Please design the rear cover of a stepper motor, 500,000 a year. The datum is the stator's rear end face; depths run away from it.

- **Stator:** 42 mm square, bore 25 H5, rotor gap 0.05 mm a side. The rear bearing must be centred on the bore.
- **Bearing:** 16 x 5 mm, rear face at 6.775 mm, free to slide. Behind it go a wave washer needing 0.3 mm and a shim of 0.3 mm. Loads are 21 N radial, 15 N axial.
- **Rotor:** its stack ends 2.2 mm inside the stator's bore; its 5 mm shaft runs on through the bearing and ends 7.5 mm deep.
- **Tie screws:** M3 on a 31 mm square, seated at 7.3 mm; heads 5.6 mm across, 2.4 mm high.
- **Board:** from 5.5 to 6.5 mm deep. Wires and solder reach 7.7 mm, then comes 0.25 mm of loose film. The board's 16 mm wide tab reaches 25.5 mm from the axis; the board stays 4.7 mm clear of the tie screws' axes.
- **Socket:** on the tab, 16 mm wide, 0 to 5.5 mm deep, opening outward.
- **Winding and board:** inside an eight-sided ring, 13.4 to 18.9 mm from the axis.

A die casting in A380 gives the notch, ledge and sunk corners without machining. Its rear face stays as cast.

The lathe cuts the seat, a 24.99 mm spigot and the bearing pocket in one chucking, which keeps the bearing true to the stator's bore. The pocket is 7.375 mm deep: 6.775 for the bearing's far face plus 0.6 for washer and shim.

The recess goes down 8 mm, which just takes the wires and the film, and leaves a 1.5 mm floor. A notch 16.4 mm wide and 6.8 mm deep lets the tab and socket out. Under them a ledge reaches 25.7 mm from the axis, hollowed for the solder joints.

The corners are sunk 2.2 mm, so the screw heads stand only 0.2 mm proud. Sinking them cuts toward the recess, so bulges inside back them with 1.2 mm of metal. The tie holes are 3.4 mm.

The part in CadQuery (millimetres):

```python
"""Rear cap."""

import math
import cadquery as cq

BODY_LENGTH = 40
FRAME = 42.3  # NEMA 17, over the caps at their seats
HOLE_PITCH = 31  # NEMA 17
SHAFT_HOLE = 9
EDGE_BREAK = 0.3
SHEET = 0.5
STATOR_SHEETS = 45
STATOR_LENGTH = STATOR_SHEETS * SHEET
TIE_HOLE, TIE_SINK = 3.4, 3.8
BORE = 25
POLES = 8
POLE_ANGLE = 360 / POLES
STACK_SHEETS = 17  # in each half, with its end sheet
MAGNET_LENGTH = 1
COLLAR_LENGTH = MAGNET_LENGTH + 0.05  # the magnet lies in glue, and takes none of the press's force
ROTOR_LENGTH = 2 * STACK_SHEETS * SHEET + COLLAR_LENGTH
SPACER_LENGTH = 4
BEARING_D = 16
BEARING_WIDTH = 5
WASHER_ROOM = 0.3
SHIM = 0.3  # picked from 0.1 to 0.5 by the gauged lengths of stator and rotor: it holds the washer's room within 0.05
FRONT_LENGTH = 8
REAR_LENGTH = BODY_LENGTH - FRONT_LENGTH - STATOR_LENGTH
CAP_CORNER_D = 50.8
CAP_BLEND = 2
OUTER_DRAFT, INNER_DRAFT = 1, 2
STOCK = 0.4  # cast on to the faces that are turned
STEP_DEPTH, STEP_R, STEP_DRAFT = 2.2, 3.2, 5  # the rear corners, sunk for the screw heads
REAR_EDGE = 0.5
NOTCH_WIDTH, NOTCH_DEPTH = 16.4, 6.8
LEDGE_WIDTH, LEDGE_REACH, LEDGE_CORNER, LEDGE_RIM = 16, 25.7, 1, 1.3
RECESS = 19.4  # from the axis to the eight walls round the coils
RECESS_FILLET = 0.8
REAR_RECESS_DEPTH = 8
HUB_D = 25.7
SPIGOT_D, SPIGOT_HEIGHT = BORE - 0.01, 1.5  # centres the cap in the stator's bore
SPIGOT_UNDERCUT = 0.25  # the hub's shoulder lies below the seat, so that the stator's teeth miss its corner
POCKET_D = BEARING_D + 0.006  # the middle of 16 H6: the outer rings slide
SHIELD_RELIEF_D, SHIELD_RELIEF = 12.5, 0.3  # sunk inside the shoulder that the shim rests on
STEP_WALL = 1.2
BOARD_INNER_R = 13.6
STATOR_FRONT = -FRONT_LENGTH
STATOR_REAR = STATOR_FRONT - STATOR_LENGTH
MIDDLE = (STATOR_FRONT + STATOR_REAR) / 2
ROTOR_REAR = MIDDLE - ROTOR_LENGTH / 2
REAR_BEARING = ROTOR_REAR - SPACER_LENGTH - BEARING_WIDTH
REAR_POCKET_DEPTH = STATOR_REAR - REAR_BEARING + WASHER_ROOM + SHIM
CORNERS = [(x * HOLE_PITCH / 2, y * HOLE_PITCH / 2) for x, y in ((1, 1), (-1, 1), (-1, -1), (1, -1))]


def lean(height, angle):
    return height * math.tan(math.radians(angle))


def octagon(sketch, inradius, mode="a"):
    return sketch.regularPolygon(inradius / math.cos(math.pi / POLES), POLES, POLE_ANGLE / 2, mode=mode)


def drafted(plan, start, end, angle):
    """A prism that narrows from the plan at z = start to z = end."""
    return cq.Workplane("XY", origin=(0, 0, start)).placeSketch(plan).extrude(end - start, taper=angle)


def frame_outline(side, corner_d, blend):
    return cq.Sketch().rect(side, side).circle(corner_d / 2, mode="i").vertices().fillet(blend).reset()


def coil_recess(depth):
    """The eight-sided room round a cap's hub."""
    plan = octagon(cq.Sketch(), RECESS).vertices().fillet(2 * RECESS_FILLET).reset()
    hub = cq.Sketch().circle(HUB_D / 2 + lean(depth, INNER_DRAFT))
    return (
        drafted(plan, STOCK, -depth, INNER_DRAFT)
        .cut(drafted(hub, -depth, STOCK, INNER_DRAFT))
        .faces("<Z")
        .edges()
        .fillet(RECESS_FILLET)
    )


def cap_casting(length, recess_depth):
    """The cap's plain body with its recess and hub, as cast. z = 0 is the seat on the stator; the hub points to +z, and depths run to -z."""
    top, grown = SPIGOT_HEIGHT + STOCK, 2 * lean(STOCK, OUTER_DRAFT)
    outline = frame_outline(FRAME + grown, CAP_CORNER_D + grown, CAP_BLEND)
    hub = cq.Sketch().circle(HUB_D / 2 - lean(STOCK, INNER_DRAFT))
    return (
        drafted(outline, STOCK, -length, OUTER_DRAFT)
        .cut(coil_recess(recess_depth))
        .union(drafted(hub, STOCK, top, INNER_DRAFT))
    )


def turned_inside(pocket_depth):
    """What the lathe takes off a cap in one chucking: seat, spigot, bearing pocket and shaft hole."""
    spigot, pocket, over, floor = SPIGOT_D / 2, POCKET_D / 2, SPIGOT_HEIGHT + 2 * STOCK, -pocket_depth - SHIELD_RELIEF
    return (
        cq.Workplane("XZ")
        .polyline([
            (0, over), (0, -BODY_LENGTH), (SHAFT_HOLE / 2, -BODY_LENGTH), (SHAFT_HOLE / 2, floor), (SHIELD_RELIEF_D / 2, floor),
            (SHIELD_RELIEF_D / 2, -pocket_depth), (pocket, -pocket_depth), (pocket, SPIGOT_HEIGHT - EDGE_BREAK),
            (pocket + EDGE_BREAK, SPIGOT_HEIGHT), (spigot - EDGE_BREAK, SPIGOT_HEIGHT), (spigot, SPIGOT_HEIGHT - EDGE_BREAK),
            (spigot, -SPIGOT_UNDERCUT), (HUB_D / 2 + 1, -SPIGOT_UNDERCUT), (HUB_D / 2 + 1, 0), (FRAME, 0), (FRAME, over),
        ])
        .close()
        .revolve(360, (0, 0, 0), (0, 1, 0))
    )


def socket_notch():
    """The gap in the rear cap's wall, and the tray under the socket's solder joints."""
    gap_length = LEDGE_REACH - BOARD_INNER_R
    gap = (
        cq.Sketch()
        .push([(0, BOARD_INNER_R + 2 + gap_length / 2)])
        .rect(NOTCH_WIDTH + 2 * lean(NOTCH_DEPTH + STOCK, INNER_DRAFT), gap_length)
        .reset()
    )
    tray_length = LEDGE_REACH - RECESS + 2
    tray = (
        cq.Sketch()
        .push([(0, LEDGE_REACH - LEDGE_RIM - tray_length / 2)])
        .rect(LEDGE_WIDTH - 2 * LEDGE_RIM, tray_length)
        .reset()
        .vertices()
        .fillet(RECESS_FILLET)
        .reset()
    )
    return drafted(gap, STOCK, -NOTCH_DEPTH, INNER_DRAFT).union(
        drafted(tray, -NOTCH_DEPTH, -REAR_RECESS_DEPTH, STEP_DRAFT)
    )


def rear_casting():
    step = -REAR_LENGTH + STEP_DEPTH
    ledge = (
        cq.Sketch()
        .push([(0, (LEDGE_REACH + RECESS) / 2)])
        .rect(LEDGE_WIDTH, LEDGE_REACH - RECESS)
        .reset()
        .vertices()
        .fillet(LEDGE_CORNER)
        .reset()
    )
    # bulges that back the sunk corners
    bulges = octagon(cq.Sketch().push(CORNERS).circle(STEP_R + STEP_WALL).reset(), RECESS + STOCK, mode="i").clean()
    # sunk corners
    reach = STEP_R + lean(STEP_DEPTH, STEP_DRAFT)
    sunk = (
        cq.Sketch()
        .rarray(HOLE_PITCH + 2 * reach, HOLE_PITCH + 2 * reach, 2, 2)
        .rect(4 * reach, 4 * reach)
        .reset()
        .vertices()
        .fillet(reach)
        .reset()
    )
    return (
        cap_casting(REAR_LENGTH, REAR_RECESS_DEPTH)
        .union(drafted(ledge, -NOTCH_DEPTH, -REAR_LENGTH, INNER_DRAFT))
        .union(drafted(bulges, -REAR_RECESS_DEPTH, step + STEP_WALL, INNER_DRAFT))
        .cut(drafted(sunk, -REAR_LENGTH, step, STEP_DRAFT))
        .faces("<Z")
        .edges()
        .fillet(REAR_EDGE)
        .cut(socket_notch())
    )


screw_seats = cq.Plane(origin=(0, 0, STEP_DEPTH - REAR_LENGTH), xDir=(1, 0, 0), normal=(0, 0, -1))

result = (
    rear_casting()
    .cut(turned_inside(REAR_POCKET_DEPTH))
    .copyWorkplane(cq.Workplane(screw_seats))
    .pushPoints(CORNERS)
    .cskHole(TIE_HOLE, TIE_SINK, 90)
    .faces("<Z")
    .edges(cq.selectors.NearestToPointSelector((0, 0, -REAR_LENGTH)))
    .chamfer(EDGE_BREAK)
)
```
